Please design the guide for the rod of a spring balancer. The hardened and ground rod is 38.1 mm in diameter and slides 180 mm in and out whenever the robot's arm leans. It passes through an iron lid 25 mm thick with a 56 mm bore and four M6 threads on a 74 mm circle. Measured from the lid's outer face, the rod is fully round up to 23 mm at its innermost position; above that come spanner flats. Inside the lid there is free depth of about 220 mm, within a spring of 108 mm bore. The spring force runs along the rod, so the guide sees only the weight of rod, disc and springs; allow 500 N, which hangs up to 430 mm inside the lid's outer face. Cardboard dust settles on the rod. The guide must be greased from outside and replaceable without opening the springs. These pull the rod inward with 12 kN when the arm is upright, and with more when it leans; two M12 screws through the back of the balancer's housing can hold the disc against them. One per robot, 1,500 a year.

Slow sliding under a small side load suits a plain bronze bush, turned from phosphor bronze tube. I let it reach in 95 mm from the lid's outer face, so that it holds the rod's direction over a long base. The weight hangs up to 385 mm behind the middle of the 100 mm of bore inside the grease groove, so it tips the rod against both ends of that length. This presses them with 6 × 500 × 385 / (38.1 × 100²) = 3.0 MPa, and the weight itself adds 500 / (38.1 × 100) = 0.13 MPa. Greased phosphor bronze bears over 10 MPa at slow sliding, so wear is no worry. The bore is 38.18 mm, 0.08 over the rod.

An 88 mm flange, 20 mm thick, sits outside the lid on four counterbored M6 screws, so the sleeve draws out forwards once the rod's eye is off. Before the eye's pin is drawn, the arm must stand upright and be secured, the balancer must hang in a sling at its lid, and the two M12 screws must hold the disc; otherwise the lid's end drops and the springs snatch the rod inward. The flange's 20 mm stay below the rod's flats, which would tear a wiper. A pocket 47.6 mm across and 4.8 mm deep takes that wiper, to keep the dust out. Behind it a grease groove, 42 mm across and 6 mm wide, is fed by a nipple thread in the flange's rim.

CAD program (FreeCAD, mm):

```python
"""Guide sleeve."""

import math
import FreeCAD as App
import Part
from FreeCAD import Vector

X, Z = Vector(1, 0, 0), Vector(0, 0, 1)


def holes(z, points, d, depth, head, over):
    """Holes under the plane on which the heads bear, with a counterbore `head` wide and `over` high above it."""
    tools = []
    for x, y in points:
        tools.append(Part.makeCylinder(d / 2, depth, Vector(x, y, z), -Z))
        tools.append(Part.makeCylinder(head / 2, over, Vector(x, y, z), Z))
    return tools


def spokes(radius, angles):
    return [(radius * math.cos(math.radians(a)), radius * math.sin(math.radians(a))) for a in angles]


def circle(d, count, start=0):
    return spokes(d / 2, [start + 360 * k / count for k in range(count)])


PLAY = 0.04


def nipple(x, z, drilled):
    """A tapped hole M10x1 along X, whose core hole runs on."""
    d, depth, pitch = 10, 12, 1
    mouth = Vector(x, 0, z)
    return [Part.makeCylinder(d / 2, depth, mouth, X),
            Part.makeCylinder((d - pitch) / 2, drilled, mouth, X)]


SLEEVE_D = 56
ROD_D = 38.1
SLEEVE_HOLES = circle(74, 4, 45)
SLEEVE_L = 95
SLEEVE_FLANGE = 20
ROD_PLAY = 0.08
WIPER_D, WIPER_WIDTH = 47.6, 4.8
SLEEVE_BOLTS = holes(SLEEVE_FLANGE - 6, SLEEVE_HOLES, 6.6, 15, 11, 7)
SLEEVE_GROOVE_D, SLEEVE_GROOVE_WIDTH, SLEEVE_GROOVE_Z = 42, 6, 5
SLEEVE_NIPPLE = nipple(-44, SLEEVE_GROOVE_Z + SLEEVE_GROOVE_WIDTH / 2, 27)


def turned(profile):
    """Revolves corners (radius, height) about Z."""
    points = [Vector(r, 0, z) for r, z in profile]
    return Part.Face(Part.makePolygon(points + points[:1])).revolve(Vector(0, 0, 0), Z, 360)


def bore_of(d, end, start):
    """The corners of a bore with a lead-in at each mouth, from its end back to its start."""
    return [(d / 2 + 0.5, end), (d / 2, end - 0.5), (d / 2, start + 0.5), (d / 2 + 0.5, start)]


SLEEVE = [(27, -SLEEVE_L), ((SLEEVE_D - PLAY) / 2, 2 - SLEEVE_L), ((SLEEVE_D - PLAY) / 2, 0), (44, 0), (44, SLEEVE_FLANGE - 1), (43, SLEEVE_FLANGE),
          *bore_of(WIPER_D, SLEEVE_FLANGE, 0)[:2], (WIPER_D / 2, SLEEVE_FLANGE - WIPER_WIDTH), *bore_of(ROD_D + ROD_PLAY, SLEEVE_FLANGE - WIPER_WIDTH, -SLEEVE_L)]

part = turned(SLEEVE)
part = part.cut(Part.makeCylinder(SLEEVE_GROOVE_D / 2, SLEEVE_GROOVE_WIDTH, Vector(0, 0, SLEEVE_GROOVE_Z)))  # grease groove
for tool in SLEEVE_BOLTS + SLEEVE_NIPPLE:
    part = part.cut(tool)

result = part.removeSplitter()
Part.show(result)
```
